Both wings of a small flapping craft swing on this one upright pin. Measured down from the top face of the frame's upper boss:

- 0 to 2.15 mm: upper seat in the frame
- 2.35 to 8.05 mm: the two wing hubs, bored 0.6 mm
- 8.25 to 9.4 mm and 9.6 to 10.6 mm: two lower eyes of the frame

The seats are drilled 0.5 mm and hold the pin without play. The upper boss may be notched if that helps you. There is free room above and below.

Each wing pushes sideways with up to 1.4 N, 17 times a second. The pin must not turn or work its way out, but a student has to be able to remove it to change the wings. The frame is brittle resin, so no hammering. Twenty a year will do.

The seats fix the wire at 0.5 mm. With both wings pushing the same way, 2.8 N spread over the 6.1 mm between seats bends it by about 2.8 × 6.1/8 = 2.1 N mm, or 175 MPa. Stainless spring steel carries that easily and stays straight.

The top is bent over with a 1 mm radius into a leg that reaches 2 mm from the axis. The bend lies in a notch of the boss, which stops the pin from dropping through and from turning. The leg gives the fingers or tweezers something to lift.

The straight part reaches 14 mm below the leg's centre line. That leaves about 3 mm under the lowest eye, enough for a push-on piece of silicone sleeving that keeps the pin from rising.

CAD program (build123d, mm):

```python
"""Pivot pin, upright along z. z = 0 is the leg's centre line, 0.25 mm above the top face of the frame's upper boss."""

from build123d import *

PIN_WIRE = 0.5
BEND_R = 1
PIVOT_PIN_LENGTH = 14
PIVOT_PIN_LEG = 2
PIVOT_PIN_LINE = [Vector(0, 0, -PIVOT_PIN_LENGTH), Vector(0, 0, 0), Vector(PIVOT_PIN_LEG, 0, 0)]
corners = PIVOT_PIN_LINE
diameter = PIN_WIRE

with BuildPart() as wire:
    with BuildLine() as path:
        FilletPolyline(*corners, radius=BEND_R)
    with BuildSketch(Plane(corners[0], z_dir=corners[1] - corners[0])):
        Circle(diameter / 2)
    sweep(path=path.wire())

result = wire.part
```
